The arm of a heavy drone folds sideways for transport. This is the outer half of the hinge. Datum: the mating face, with z outward along the arm and the hinge pin upright, 24 mm to the left of the arm's axis as you look outward.

- A 60 mm tube goes into the outer end.
- The inner half straddles the pin with a 20.2 mm gap. Its knuckles have a radius of 9.5 mm. The pin is 10 mm, in a bush of 12 mm outside diameter and 20 mm length.
- It folds 120° and stops there. The inner half's stop face slopes at 60°.
- A locking sleeve of 75.6 mm bore slides over the joint from inboard. Its M78 x 2 thread engages at z = 81 to 93.
- A transport hook catches a 4 mm pin at z = 48, 34 mm above the arm's axis, pulling 490 N.
- Cables and a hose need a 38 mm way, centred 9 mm off the arm's axis, away from the pin.
- In flight the rotor, 490 mm out, lifts 800 N.
- 480 a year, outdoors.

The joint takes 800 N × 0.49 m = 392 N m, and a thread has to survive daily use, so I turn the body from 7075, mill the hinge and hard-anodise it.

The front band is 75.5 mm in diameter, flattened on top under the hook, a close fit in the sleeve's bore and small enough to pass its thread. The M78 x 2 band stands at the far end. Between them the body is waisted to 66 mm to save weight. There the stress is 365 N m / 8,430 mm³ = 43 MPa, before the local rise at the pin hole.

The sleeve comes on at z = 81, where a sharp edge would let daily use bruise the first turn and cross the thread. So the band has a chamfer of 1.5 mm at 45° there as well as at z = 93. It goes down to 75 mm in diameter, just below the thread's root at 75.5 mm, and leaves 9 mm of full thread between the chamfers, or four and a half turns.

The tube socket is 60.4 mm, leaving a glue line of 0.2 mm, and 75 mm deep. An M6 screw from below pins the tube. An 18 mm web closes the socket, pierced by the 38 mm cable way.

A single 20 mm knuckle of 9.5 mm radius fits the gap, with 15.5 mm radius clearance cut beside it for the other half's knuckles. Beyond the pin the face slopes back at 60°; with the same slope opposite, the two meet after 120° and form the stop.

CAD program (CadQuery, mm):

```python
"""Fold lug."""

import math
import cadquery as cq

LEAD_IN = 0.5


def polar(radius, degrees):
    return radius * math.cos(math.radians(degrees)), radius * math.sin(math.radians(degrees))


SOCKET_D = 60.4  # takes drawn tube up to 60.2 and a glue line
FOLD_ANGLE = 120
PIN_Y = 24
KNUCKLE_R = 9.5
KNUCKLE_BLEND = 6.5
KNUCKLE_ROOM = 15.5
LUG_W = 20
BUSH_D = 12
FOLD_WEB = 18
LUG_L = 93
FOLD_D = 75.5
WAIST_D = 66
FRONT_BAND = 34
SET_SCREW_D = 6
SET_SCREW_Z = 27
FOLD_WAY_Y = -9
FOLD_WAY_D = 38
STAY_PIN_Z = 48
STAY_FLAT = 33.5
STAY_PIN_D = 4
LOCK_D = 78
LOCK_BAND = 12
LOCK_CHAMFER = 1.5


def fold_outline():
    """A half of the fold seen along its pin, as (y, z): the mating face, the slope that lets it fold and stops it, and a knuckle."""
    blend_center = KNUCKLE_R + KNUCKLE_BLEND
    reach = math.sqrt(blend_center**2 - KNUCKLE_BLEND**2)
    blend_angle = math.degrees(math.asin(KNUCKLE_BLEND / blend_center))

    def from_pin(radius, degrees):
        y, z = polar(radius, degrees)
        return PIN_Y + y, z

    slope_end = from_pin(40, FOLD_ANGLE / 2)
    return (
        cq.Workplane("YZ")
        .moveTo(-50, 0)
        .lineTo(PIN_Y - reach, 0)
        .tangentArcPoint(from_pin(KNUCKLE_R, 180 + blend_angle), relative=False)
        .tangentArcPoint(from_pin(KNUCKLE_R, FOLD_ANGLE / 2 - blend_angle), relative=False)
        .tangentArcPoint(from_pin(reach, FOLD_ANGLE / 2), relative=False)
        .lineTo(*slope_end)
        .lineTo(slope_end[0], 120)
        .lineTo(-50, 120)
        .close()
    )


def make_fold_lug():
    # The thread's band is chamfered at both ends; the sleeve comes on from the waist.
    body = (
        cq.Workplane("XZ")
        .polyline([
            (0, -KNUCKLE_ROOM),
            (FOLD_D / 2, -KNUCKLE_ROOM),
            (FOLD_D / 2, FRONT_BAND),
            (WAIST_D / 2, FRONT_BAND),
            (WAIST_D / 2, LUG_L - LOCK_BAND),
            (LOCK_D / 2 - LOCK_CHAMFER, LUG_L - LOCK_BAND),
            (LOCK_D / 2, LUG_L - LOCK_BAND + LOCK_CHAMFER),
            (LOCK_D / 2, LUG_L - LOCK_CHAMFER),
            (LOCK_D / 2 - LOCK_CHAMFER, LUG_L),
            (SOCKET_D / 2 + LEAD_IN, LUG_L),
            (SOCKET_D / 2, LUG_L - LEAD_IN),
            (SOCKET_D / 2, FOLD_WEB),
            (0, FOLD_WEB),
        ])
        .close()
        .revolve(360, (0, 0), (0, 1))
        .intersect(fold_outline().extrude(LOCK_D, both=True))
    )

    fold_way = (
        cq.Workplane("XY", origin=(0, FOLD_WAY_Y, -KNUCKLE_R))
        .circle(FOLD_WAY_D / 2)
        .extrude(KNUCKLE_R + FOLD_WEB)
    )
    body = body.cut(fold_way)

    # The transport hook lies on a flat, and a set screw opposite finds the tube.
    set_screw = cq.Workplane("YZ").center(0, SET_SCREW_Z).circle(SET_SCREW_D / 2).extrude(LOCK_D)
    flat = (
        cq.Workplane("XY", origin=(-STAY_FLAT, 0, -KNUCKLE_ROOM))
        .box(LOCK_D - STAY_FLAT, LOCK_D, KNUCKLE_ROOM + FRONT_BAND, centered=(False, True, False))
        .translate((STAY_FLAT - LOCK_D, 0, 0))
    )
    body = body.cut(set_screw).cut(flat)

    for side in (1, -1):
        room = (
            cq.Workplane("YZ", origin=(side * LUG_W / 2, PIN_Y, 0))
            .circle(KNUCKLE_ROOM)
            .extrude(side * LOCK_D)
        )
        body = body.cut(room)

    bush = cq.Workplane("YZ").center(PIN_Y, 0).circle(BUSH_D / 2).extrude(LOCK_D, both=True)
    stay_pin = cq.Workplane("YZ").center(0, STAY_PIN_Z).circle(STAY_PIN_D / 2).extrude(-LOCK_D)
    return body.cut(bush).cut(stay_pin)


result = make_fold_lug()
```
